This part closes the mouth of a fall-arrest hook and is held shut by a lock pin. Datum: its pivot, x toward the lanyard eye, y into the hook, mid-plane z = 0; mm.

- Turns 48° clockwise with its pivot pin (shank 11.35, tail 10) on a fixed boss 17.5 long and 17.6 across. A spine up to 11.5 thick, but at most 9.5 within 50 of the pivot, must pass through it when open.
- Shut, it rests on the nose at y = −11.2. A nose tongue 4.5 thick, with an 8.5 head from x = −103 to −96, must tie it sideways and lengthwise.
- Lock pin: 8.35 across, at (6.9, 30.25). Its lever lifts it 33° anticlockwise about (−11.5, 51.5), to 46.4 from the gate's pivot.
- Beside the lock pin, the room is 4.75 to 9.75 off mid-plane.
- Holds 16 kN inward at x = −88, and 16 kN sideways at mid-length.
- Closing springs push on its inside.
- 60,000 a year, outdoors.

Because the spine must pass through, the gate is a channel, 18 mm inside. The face load puts 16 × 88/25 = 56 kN on the lock pin, or 28 kN on each cheek. On 3.5 mm strip that presses at 960 MPa, so I use C45, stamped and folded soft at a 5.25 mm radius, then hardened, tempered to 40 HRC (about 1250 MPa) and zinc plated. It must be baked at about 200 °C within hours of plating, since hydrogen from the bath can crack steel this hard under load.

Each cheek rises into a lobe, stepped 3.5 mm inward to lie 5.5 to 9 mm off mid-plane, in the middle of its room. The lobe's beak is an arc about the lock pin's own centre of swing, so a push cannot lift the pin. Its rim, at 41.5 mm, clears the lifted pin by 0.7 mm.

The web's end has a keyhole: a 5.7 mm mouth for the tongue and a 9.7 mm window for its head. The pivot holes, 11.5 and 10 mm, are drilled after folding, since folding errors would eat the 0.15 mm play at the lock.

The part in CadQuery (millimetres):

```python
"""Gate."""

import cadquery as cq
from math import acos, atan2, cos, degrees, radians, sin

LEVER_PIVOT, LEVER_SLANT = cq.Vector(-11.5, 51.5), -44
ROD = cq.Vector(28, -2.5)  # the lock pin, from the lever's pivot, in the lever's own axes, which slant by LEVER_SLANT
LOCK_PLAY = 0.15  # between beak and rod
RUN_PLAY = 0.15
ROD_REACH, ROD_ANGLE = ROD.Length, LEVER_SLANT + degrees(atan2(ROD.y, ROD.x))
GATE_HOLE, GATE_TAIL = 11.5, 10
LEVER_HOLE = 8.5
GATE_T, GATE_INSIDE = 3.5, 18
GATE_BEND_R = 1.5 * GATE_T  # the least that hardening steel takes
GATE_TIP, GATE_HEEL, GATE_WEB = -108, -16, -11.2
GATE_STEP = dict(way=90, at=10.2, depth=3.5, angle=28)  # the lobes step in, to run under the lever
EAR_R, LOBE_R, RELIEF_R = 11.5, 41.5, 3.2
THROAT_R, BEAK_SWEEP, BEAK_TIP_R, KNEE_R, KNEE_ANGLE = 5, 10.5, 2, 14, 94
GATE_FLOOR = GATE_WEB + GATE_T
GATE_FOLD = GATE_FLOOR + GATE_BEND_R
TONGUE_T, KEY_T, KEY_X = 4.5, 8.5, -103
KEY_PLAY, WINDOW_L, WINDOW_R = 0.6, 9, 0.8
MOUTH_W, WINDOW_W, WINDOW_X = TONGUE_T + 2 * KEY_PLAY, KEY_T + 2 * KEY_PLAY, KEY_X - KEY_PLAY + WINDOW_L / 2


def polar(radius, angle):
    return cq.Vector(radius * cos(radians(angle)), radius * sin(radians(angle)))


def outline(*arcs):
    """A wire of arcs (x, y, radius) and the tangents between them, anticlockwise. A hollow arc has a negative radius, a corner 0."""
    tangents = []
    for (x0, y0, r0), (x1, y1, r1) in zip(arcs, arcs[1:] + arcs[:1]):
        a, b = cq.Vector(x0, y0), cq.Vector(x1, y1)
        lean = round((r0 - r1) / (b - a).Length, 9)
        angle = degrees(atan2(y1 - y0, x1 - x0) - acos(lean))
        out = polar(1, angle)
        tangents.append((a + out * r0, b + out * r1, polar(1, angle + 90)))
    rim = []
    for (_, arrive, heading), (leave, onward, _) in zip(tangents[-1:] + tangents, tangents):
        if leave != arrive:
            rim.append(cq.Edge.makeTangentArc(arrive, heading, leave))
        if onward != leave:
            rim.append(cq.Edge.makeLine(leave, onward))
    return cq.Wire.assembleEdges(rim)


def step_flat(depth, angle, t, r):
    """The straight between the two bends of a step in sheet."""
    return (depth - (2 * r + t) * (1 - cos(radians(angle)))) / sin(radians(angle))


def cheek(shape, inside, t, r, way, at, depth, angle):
    """A channel's upper cheek, which steps inward from the distance `at` in the direction `way`."""
    across = cq.Plane(origin=polar(150, way + 90), xDir=polar(1, way), normal=polar(1, way - 90))
    bend = cq.Vector(sin(radians(angle)), cos(radians(angle)) - 1) * (r + t / 2)
    # the top of this block is the middle of the sheet
    block = (
        cq.Workplane(across)
        .moveTo(-60, inside / 2 + t / 2)
        .lineTo(at, inside / 2 + t / 2)
        .tangentArcPoint(bend)
        .polarLine(step_flat(depth, angle, t, r), -angle)
        .tangentArcPoint(bend)
        .hLine(60)
        .vLineTo(-inside)
        .hLineTo(-60)
        .close()
        .extrude(300)
    )
    prism = cq.Workplane("XY").newObject([shape]).toPending().extrude(inside)
    middle = prism.intersect(block).faces().filter(lambda f: f.normalAt().z > 0.5)
    sheet = cq.Workplane("XY")
    for face in middle.vals():
        sheet = sheet.union(face.thicken(t / 2)).union(face.thicken(-t / 2))
    return sheet


def web(x0, x1, fold, side, inside, t, r):
    """A channel's web and its two bends, on that side of the fold line."""
    trough = (
        cq.Workplane("YZ", origin=(x0, fold, 0))
        .slot2D(inside + 2 * t, 2 * (r + t), 90)
        .slot2D(inside, 2 * r, 90)
        .extrude(x1 - x0)
    )
    other_side = (
        cq.Workplane("YZ", origin=(x0, fold - side * inside / 2, 0))
        .rect(inside, 2 * inside)
        .extrude(x1 - x0)
    )
    return trough.cut(other_side)


def gate_outline():
    """The beak's face is an arc about the lever's pivot, so a push on the gate cannot lift the rod. The lobe's rim is an arc about the gate's;
    it falls toward the beak's tip, where a released rod helps the gate home."""
    beak = ROD_REACH - (LEVER_HOLE - RUN_PLAY) / 2 - LOCK_PLAY
    tip = LEVER_PIVOT + polar(beak - BEAK_TIP_R, ROD_ANGLE + BEAK_SWEEP)
    knee = polar(LOBE_R - KNEE_R, KNEE_ANGLE)
    throat = LEVER_PIVOT + polar(beak + THROAT_R, ROD_ANGLE - 1.5)
    return outline(
        (GATE_TIP, GATE_FOLD, 0), (GATE_HEEL, GATE_FOLD, 0),
        (GATE_HEEL + 0.6 * RELIEF_R, GATE_FOLD - 0.8 * RELIEF_R, -RELIEF_R),  # the relief reaches past the bend
        (0, 0, EAR_R), (2, 17, 5),
        (throat.x, throat.y, -THROAT_R), (LEVER_PIVOT.x, LEVER_PIVOT.y, beak), (tip.x, tip.y, BEAK_TIP_R), (knee.x, knee.y, KNEE_R),  # beak
        (0, 0, LOBE_R), (-73, 47.5, -45), (-90.5, -2.5, 5), (GATE_TIP + 1, GATE_FOLD, 1))


upper = cheek(gate_outline(), GATE_INSIDE, GATE_T, GATE_BEND_R, **GATE_STEP)
gate = upper.union(upper.mirror("XY"))
gate = gate.union(web(GATE_TIP, GATE_HEEL, GATE_FOLD, -1, GATE_INSIDE, GATE_T, GATE_BEND_R))

for hole, side in (GATE_HOLE, 1), (GATE_TAIL, -1):
    gate = gate.cut(cq.Workplane("XY").circle(hole / 2).extrude(side * GATE_INSIDE))

window = (
    cq.Workplane("XZ", origin=(WINDOW_X, GATE_FOLD, 0))
    .rect(WINDOW_L, WINDOW_W)
    .extrude(GATE_FOLD - GATE_WEB)
    .edges("|Y")
    .fillet(WINDOW_R)
)
mouth = (
    cq.Workplane("XZ", origin=((GATE_TIP + WINDOW_X) / 2, GATE_FOLD, 0))
    .rect(WINDOW_X - GATE_TIP, MOUTH_W)
    .extrude(GATE_FOLD - GATE_WEB)
)
gate = gate.cut(window.union(mouth))

result = gate
```
